A dosing pump's head tilts from 0 to 20 degrees to set its stroke. This bracket stands on the machine's front wall and holds it. Datum: the motor's axis; x right, y up, z out from the wall.

The head's own bracket is 87.4 high. It pivots on 8 mm journals at x −25, z 47.5, above and below. To the right of each pivot an M4 lock screw, 55 from it, swings in the x-z plane from 10 degrees towards the wall to 10 away from it.

The wall has M4 threads at x ±48, y ±34 and an M5 thread at x 50, y 0 for the adjuster. A bearing housing with a 50 mm spigot passes through on the axis and takes M4 screws 45 square from behind.

Pressure pushes the head outwards with 152 N. Keep within 65 of the axis vertically. It is splashed and wiped wet. Two per machine, 400 a year.

The head needs a support above and below and an open front, so the bracket is a U folded from one 3 mm sheet of 304. The flanges stand 88 apart inside, which leaves 0.3 mm at each side of the head's bracket.

The load lies in the plane of the flanges, where sheet is stiff. Shared by two pivots, 152 N gives 76 / (8 × 3) = 3.2 MPa in the holes. These are reamed in line after folding, because bends shift them.

The lock screws run in curved slots 4.8 wide. Their ends stop the screws at 0 and 20 degrees, so the head cannot be set beyond its range.

The back is 111 wide, beyond the 88 of the flanges, so the four wall screws can be reached from the front, the two left ones only with the head swung to 0 degrees. A 50.4 hole clears the spigot, and the wall locates the housing. The flanges reach 72 from the wall, with rounded corners and a shallow notch in the front edge.

The part in CadQuery (millimetres):

```python
"""Fixed bracket. Stands on the wall; the head swings between its two flanges."""

import math
import cadquery as cq

CLEAR = {3: 3.4, 4: 4.5, 5: 5.5, 6: 6.6}


def grid(xs, ys):
    return [(x, y) for x in xs for y in ys]


def row(count, pitch, middle=0):
    return [middle + (i - (count - 1) / 2) * pitch for i in range(count)]


def square(pitch, x=0, y=0):
    return grid(row(2, pitch, x), row(2, pitch, y))


BRACKET_T, BRACKET_W, BRACKET_H, EAR_W, EAR_H, EAR_R = 3, 88, 94, 111, 79, 4
BRACKET_REACH, NOTCH_W, NOTCH_DEPTH, LOBE_R, BRACKET_SCREWS = 72, 26, 10, 10, grid(row(2, 96), row(2, 68))
PIVOT_X = -25
PIVOT_Z = 47.5
PIVOT_D = 8
LOCK_R = 55
LOCK_SLOT = 4.8
LOCK_SWEEP = 19.3
RING_SPIGOT = 50
RING_HOLES = 45
ANCHOR_X = 50


def around_pivot(radius, degrees):
    """A point (x, z) at this radius and angle about the pivot."""
    angle = math.radians(degrees)
    return (PIVOT_X + radius * math.cos(angle), PIVOT_Z + radius * math.sin(angle))


y = BRACKET_H / 2

# Sheet folded into a U: inner radius t, outer radius 2t
inside = (
    cq.Workplane("XY", origin=(0, 0, BRACKET_T))
    .box(BRACKET_W, BRACKET_H - 2 * BRACKET_T, BRACKET_REACH, centered=(True, True, False))
    .edges("|X and <Z")
    .fillet(BRACKET_T)
)
bracket = (
    cq.Workplane("XY")
    .box(BRACKET_W, BRACKET_H, BRACKET_REACH, centered=(True, True, False))
    .edges("|X and <Z")
    .fillet(2 * BRACKET_T)
    .cut(inside)
)
bracket = bracket.edges("|Y and >Z and <X").fillet(LOBE_R)
bracket = bracket.edges("|Y and >Z and >X").fillet(EAR_R)

# Notch and lock slot, through both flanges
notch = (
    cq.Workplane("XZ", origin=(EAR_R, 0, BRACKET_REACH))
    .polyline([(-NOTCH_W / 2, 0), (0, -NOTCH_DEPTH), (NOTCH_W / 2, 0)])
    .close()
    .extrude(y, both=True)
)
inner, outer, half = LOCK_R - LOCK_SLOT / 2, LOCK_R + LOCK_SLOT / 2, LOCK_SWEEP / 2
lock_slot = (
    cq.Workplane("XZ")
    .moveTo(*around_pivot(outer, -half))
    .threePointArc(around_pivot(outer, 0), around_pivot(outer, half))
    .tangentArcPoint(around_pivot(inner, half), relative=False)
    .threePointArc(around_pivot(inner, 0), around_pivot(inner, -half))
    .tangentArcPoint(around_pivot(outer, -half), relative=False)
    .close()
    .extrude(y, both=True)
)
bracket = bracket.cut(notch).cut(lock_slot)
bracket = (
    bracket.edges("|Y")
    .edges(
        cq.selectors.BoxSelector(
            (EAR_R - NOTCH_W / 2 - 1, -y, BRACKET_REACH - NOTCH_DEPTH - 1),
            (EAR_R + NOTCH_W / 2 + 1, y, BRACKET_REACH + 1),
        )
    )
    .fillet(LOBE_R)
)

# Ears
ears = cq.Workplane("XY").rect(EAR_W, EAR_H).extrude(BRACKET_T).edges("|Z").fillet(EAR_R)
bracket = bracket.union(ears)

# Holes in the base, then the pivot
bracket = (
    bracket.copyWorkplane(cq.Workplane("XY", origin=(0, 0, BRACKET_T)))
    .pushPoints([(0, 0)])
    .hole(RING_SPIGOT + 0.4, BRACKET_T)
    .pushPoints(square(RING_HOLES) + BRACKET_SCREWS)
    .hole(CLEAR[4], BRACKET_T)
    .pushPoints([(ANCHOR_X, 0)])
    .hole(CLEAR[5], BRACKET_T)
    .copyWorkplane(cq.Workplane("XZ", origin=(0, -y, 0)))
    .pushPoints([(PIVOT_X, PIVOT_Z)])
    .hole(PIVOT_D, BRACKET_H)
)

result = bracket
```
